Two mast uprights need a tie near their foot, and it also carries the lower bearing block of the lifting screw.

Datum is the middle between the uprights, at the block's mid-height. The uprights are 40 mm wide, centred at ±330. Each has M6 threads 29 above and below the datum and a 6 mm dowel between them. The block, 100 wide and 40 high, takes M8 screws at ±40. A cable grip 126 wide and 20 high, centred at 175, needs M5 threads at 118 and 232. A sheet cover is held by one M4 screw in each end.

The bearing floats, so normally there is little load. If the lift overruns, stages and drive press the block down with 4.2 kN at the drive's rated force, or 9.2 kN at its peak, 42 mm in front of the plate. Thirty a year, indoors.

Overrun decides the section; everything else is holes. I take 10 mm 6061-T6 plate, laser-cut, then drilled, tapped and reamed in a jig. It is powder-coated with its seats masked.

At the uprights the plate is 80 mm high, which sets the M6 screws' centres 11 mm inside its edges. Between them it narrows to 50 mm, still taller than the block and the cable grip. Reamed 6.02 mm holes slip over the dowels and set the uprights' distance.

Taken as simply supported over 660 mm, 4.2 kN bends the middle with 4,200 × 660 / 4 / 4,167 = 166 N/mm². The offset load, 47 mm from the plate's middle, adds about 70 N/mm² of shear, so together some 205 N/mm², below the alloy's yield of about 275. At the drive's peak force it would be more than twice that and the plate would stay bent, so the drive must be limited near the lower stop.

The ends are tapped M4 for the cover.

The part in build123d (millimetres):

```python
"""Tail plate."""

import math
from build123d import *

def grid(u, v, at=(0, 0)):
    """The points u to either side and v above and below a centre."""
    return [(at[0] + a, at[1] + b) for a in sorted({-u, u}) for b in sorted({-v, v})]


def moved(points, du, dv=0):
    return [(u + du, v + dv) for u, v in points]


def both(points):
    """The points and their mirror images across the middle."""
    return [(side * u, v) for side in (-1, 1) for u, v in points]


PITCH = {3: 0.5, 4: 0.7, 5: 0.8, 6: 1, 8: 1.25, 10: 1.5, 12: 1.75}
CLEAR = {3: 3.4, 4: 4.5, 5: 5.5, 6: 6.6, 8: 9, 10: 11, 12: 13.5}
PRESS = 0.02
FLANGE_BLOCK = dict(w=63, t=10, length=52, holes=grid(26.5, 20))  # the size 20 flange block, screwed from below beside its rail
DOWEL = (6, 16)
BUFFER_H = 25
SECTION = (80, 40)
CROSS_T = 10
MAST_Y = 350
UPRIGHT_Y = MAST_Y - SECTION[1] / 2
FIXED_PLATES = {"tail": (710, 80), "drive": (1485, 90), "tie": (2050, 50)}  # level and height
PLATE_EDGE, BLOCK_PLATE_Y = 11, 364
LIFT = (-5, 645)
NUT_Z = 760
HOUSING_H = 40
HOUSING_BOLTS = grid(40, 0)
TAIL_Z = NUT_Z + LIFT[0] - BUFFER_H
GRIP_BOLTS = grid(57, 0)
TAIL_GRIP = 175
WAYS = {"+x": (1, 0, 0), "-x": (-1, 0, 0), "+y": (0, 1, 0), "-y": (0, -1, 0), "+z": (0, 0, 1), "-z": (0, 0, -1)}
SUB = Mode.SUBTRACT


def spot(axis, along, u, v):
    """The point that lies so far along an axis, with its other two coordinates in their usual order."""
    return {"x": (along, u, v), "y": (u, along, v), "z": (u, v, along)}[axis[-1]]


def seats(way, along, points):
    """Places on a face, their z pointing out of it."""
    return [Plane(spot(way, along, *p), x_dir=(0, 1, 0) if way[1] == "x" else (1, 0, 0), z_dir=WAYS[way]).location for p in points]


def outline(corners):
    """A face from its corners, (u, v) or (u, v, radius)."""
    points, path = [Vector(c[0], c[1]) for c in corners], []
    for k, corner in enumerate(corners):
        here, radius = points[k], corner[2] if len(corner) > 2 else 0
        back, on = (points[k - 1] - here).normalized(), (points[(k + 1) % len(points)] - here).normalized()
        half = math.radians(back.get_angle(on)) / 2
        reach = radius / math.tan(half)
        path.append((here + back * reach, here + (back + on).normalized() * (radius / math.sin(half) - radius), here + on * reach) if radius else (here,))
    edges = []
    for bend, following in zip(path, path[1:] + path[:1]):
        edges += [Edge.make_three_point_arc(*bend)] if len(bend) == 3 else []
        edges += [Edge.make_line(bend[-1], following[0])] if (bend[-1] - following[0]).length > 1e-6 else []
    return Face(Wire(edges))


def pegs(axis, d, points, start, end, mode=Mode.ADD):
    with Locations(*seats("+" + axis, (start + end) / 2, points)):
        Cylinder(d / 2, abs(end - start), mode=mode)


def holes(axis, d, points, start, end):
    pegs(axis, d, points, start, end, SUB)


def sink(profile, way, points, face):
    """Cuts a revolved hole of (radius, depth) into a face at each point."""
    tool = Solid.revolve(Plane.XZ * outline([(0, 0), *((r, -depth) for r, depth in profile), (0, -profile[-1][1])]), 360, Axis.Z)
    add([place * tool for place in seats(way, face, points)], mode=SUB)


def tapped(way, m, points, face, depth):
    """Blind threads; the core is drilled three pitches deeper."""
    core, floor = round(m - PITCH[m], 1) / 2, depth + 3 * PITCH[m]
    sink([(m / 2, 0), (m / 2, depth), (core, depth), (core, floor), (0.01, floor + 0.6 * core)], way, points, face)


def plate_bolts(height):
    return height / 2 - PLATE_EDGE


def cross_plate(height, bolts_y, waist=0, blocks=False):
    """A plate across the back of a stage, with or without a waist and the threads for two guide blocks."""
    end, h = BLOCK_PLATE_Y if blocks else MAST_Y, height / 2
    quarter = [(end, h, 4)] + ([(285, h, 10), (240, waist / 2, 30)] if waist else [])
    half = quarter + [(-y, z, r) for y, z, r in quarter[::-1]]
    with BuildPart() as part:
        with BuildSketch(Plane.YZ):
            add(outline(half + [(-y, -z, r) for y, z, r in half]))
        extrude(amount=CROSS_T)
        holes("x", CLEAR[6], grid(bolts_y, plate_bolts(height)), 0, CROSS_T)
        holes("x", DOWEL[0] + PRESS, grid(bolts_y, 0), 0, CROSS_T)
        if blocks:
            holes("x", 5, both(moved(FLANGE_BLOCK["holes"], UPRIGHT_Y)), 0, CROSS_T)
    return part.part


def cover_taps():
    tapped("+y", 4, [(CROSS_T / 2, 0)], MAST_Y, 10)
    tapped("-y", 4, [(CROSS_T / 2, 0)], -MAST_Y, 10)


level, height = FIXED_PLATES["tail"]
with BuildPart() as part:
    add(cross_plate(height, UPRIGHT_Y, 50))
    holes("x", CLEAR[8], moved(HOUSING_BOLTS, 0, TAIL_Z - HOUSING_H / 2 - level), 0, CROSS_T)
    holes("x", 5, moved(GRIP_BOLTS, TAIL_GRIP), 0, CROSS_T)
    cover_taps()

result = part.part
```
